A parts feeder has a small clear door, 427 mm high. We need its two uprights and the fixed jamb on which it hangs, preferably as one piece for all three. Heights are from the lower end.

- **Cross rails:** 25 mm square, between the uprights, flush with both ends.
- **Pane:** 6 mm thick; it enters the uprights' inner sides by 6 mm.
- **Corner plates:** on the front, M5 screws 40.5 and 66.5 mm from each end.
- **Hinges:** on the front of jamb and left upright, M5 at 97, 123, 292 and 318 mm.
- **Handle:** on the right upright's front, M5 at 153.5 and 273.5 mm.
- **Jamb:** held from behind by M5 screws at 35, 205 and 390 mm.
- **Load:** the door's lock holds against 1,000 N, so someone may pull that hard on the handle.
- **Surroundings:** dry hall, touched by hand.
- **Number:** 180 a year.

Screws come from the front and from behind, at different heights on each upright, and a pane has to sit in the side. Slotted profile does all this with no machining: its four slots take nuts at any height, and the pane fits the 6.5 mm mouth of the inner one. So all three pieces are one saw cut, 427 mm long.

I use the 25 x 25 mm size, to match the rails. The uprights run the full height and the rails fit between them.

The hardest case is a pull on the locked door. Each foot of the handle takes 500 N, 141 mm from the nearer rail's centre: 500 x 141/1,490 = 47 MPa, where 1,490 mm³ is the slotted section's modulus. That is low for 6063-T6.

The profile is a catalogue item, so 180 a year need no die. It stays bare, which will do in a dry hall.

The part in OpenSCAD (millimetres):

```openscad
// Door stile.

$fn = 96;

PROFILE = 25;
SLOT_MOUTH = 6.5;
SLOT_LIP = 2.2;
SLOT_DEPTH = 8.2;
DOOR_LOW = 815;
DOOR_HIGH = 1242;

STILE_L = DOOR_HIGH - DOOR_LOW;
PROFILE_BORE = 5;
CORNER_R = 1.5;
eps = 0.01;

// The slot in the +y face of the profile.
module slot() {
    face = PROFILE / 2;
    half = [
        [SLOT_MOUTH / 2, face + eps],
        [SLOT_MOUTH / 2, face - SLOT_LIP],
        [7, face - SLOT_LIP],
        [7, 8.6],
        [2.7, face - SLOT_DEPTH]
    ];
    polygon(concat(half, [for (i = [len(half) - 1 : -1 : 0]) [-half[i][0], half[i][1]]]));
}

// A slotted aluminium profile 25 x 25.
module profile_rim() {
    difference() {
        offset(r = CORNER_R) square(PROFILE - 2 * CORNER_R, center = true);
        for (a = [0, 90, 180, 270]) rotate(a) slot();
    }
}

linear_extrude(height = STILE_L)
    difference() {
        profile_rim();
        circle(d = PROFILE_BORE);
    }
```
